The main mirror of an infrared telescope needs a mount on the optical bench, and the same part must stop stray light from reaching the slit behind.

Datum: the bench's face, z toward the telescope's mouth, which looks at the ground.
- Bench: a light hole of 24 mm. Three M3 screws come from behind on a radius of 17.5 mm and reach 4.5 mm past the face.
- Mirror: aluminium 6061, 100 mm across, 338 g, hole 26.2 mm, flat back at z 5, about 15 mm thick. It is bonded on and focuses 155.5 mm above its face.
- Slit: 11 mm long, at z −32.4.
- Secondary mirror's holder: 40 mm across, lower edge at z 120. Light falls past it onto the mirror.
- On its way to the slit, the light for the slit's middle is 19 mm wide at z 70 and narrows downward.

No point of the slit may see the ground directly. 20 g at launch, focus steady from 0 to 40 °C. Four a year.

Mirror and mount must grow alike or the bond bends the mirror, so the hub is 6061 too, turned from bar and painted matt black. The pilot, the threads, both faces of the flange and the core inside the mirror stay bare: 0.03 mm of paint a side would more than fill the pilot's 0.04 mm of play, and the bond must grip metal.

A 44 mm flange, 5 mm thick, carries the mirror's back. At 20 g the bond sees 66 N on about 960 mm², under 0.1 MPa. A pilot of 23.96 mm centres the hub in the bench, and a 26 mm core takes the mirror with 0.1 mm all round. Three strips of 0.1 mm shim in that gap centre the mirror until the bond has set. The flange is tapped from behind, so the hub comes off with its mirror on.

Above the mirror a tube with a 1 mm wall rises to z 70. From one end of the slit, the steepest line past its 22 mm bore reaches a radius of 19.1 mm at the holder's edge, and the holder covers 20 mm. Outside, the tube is 24 mm and stays in the holder's shadow: the innermost light passes its tip at a radius of about 13.6 mm.

The bore clears the middle beam, but trims some light for the slit's ends.

The model, in build123d:

```python
"""SWIR mirror hub."""

import math
from build123d import *

def ring(radius, count, start=0):
    turns = [math.radians(start + k * 360 / count) for k in range(count)]
    return [(radius * math.cos(a), radius * math.sin(a)) for a in turns]


SWIR_PORT = 24
SWIR_HUB = [(11, -3), (SWIR_PORT / 2 - 0.32, -3), (SWIR_PORT / 2 - 0.02, -2.7), (SWIR_PORT / 2 - 0.02, 0), (22, 0), (22, 5), (13, 5), (13, 24), (12, 27), (12, 70), (11, 70)]
HUB_FLANGE_T = 5
SWIR_HUB_HOLES = ring(17.5, 3, 90)
FLIP = Rot(180, 0, 0)
DOWN = (Align.CENTER, Align.CENTER, Align.MAX)


def on(place, points, z=0, under=False):
    """Places at the points of a face, z above it; under: they look the other way."""
    return [place * Pos(x, y, z) * (FLIP if under else Pos()) for x, y in points]


def level(points, z=0, under=False):
    return on(Pos(), points, z, under)


def bore(places, *steps):
    """Holes that go down from the places: a diameter and a depth for each step."""
    with Locations(*places):
        for d, deep in steps:
            Cylinder(d / 2, deep, align=DOWN, mode=Mode.SUBTRACT)


def turn(outline):
    with BuildSketch(Plane.XZ, mode=Mode.PRIVATE) as section:
        Polygon(*outline, align=None)
    revolve(section.sketch, axis=Axis.Z)


outline = SWIR_HUB
holes = SWIR_HUB_HOLES

with BuildPart() as hub:
    turn(outline)
    bore(level(holes, HUB_FLANGE_T), (3, HUB_FLANGE_T))

result = hub.part
```
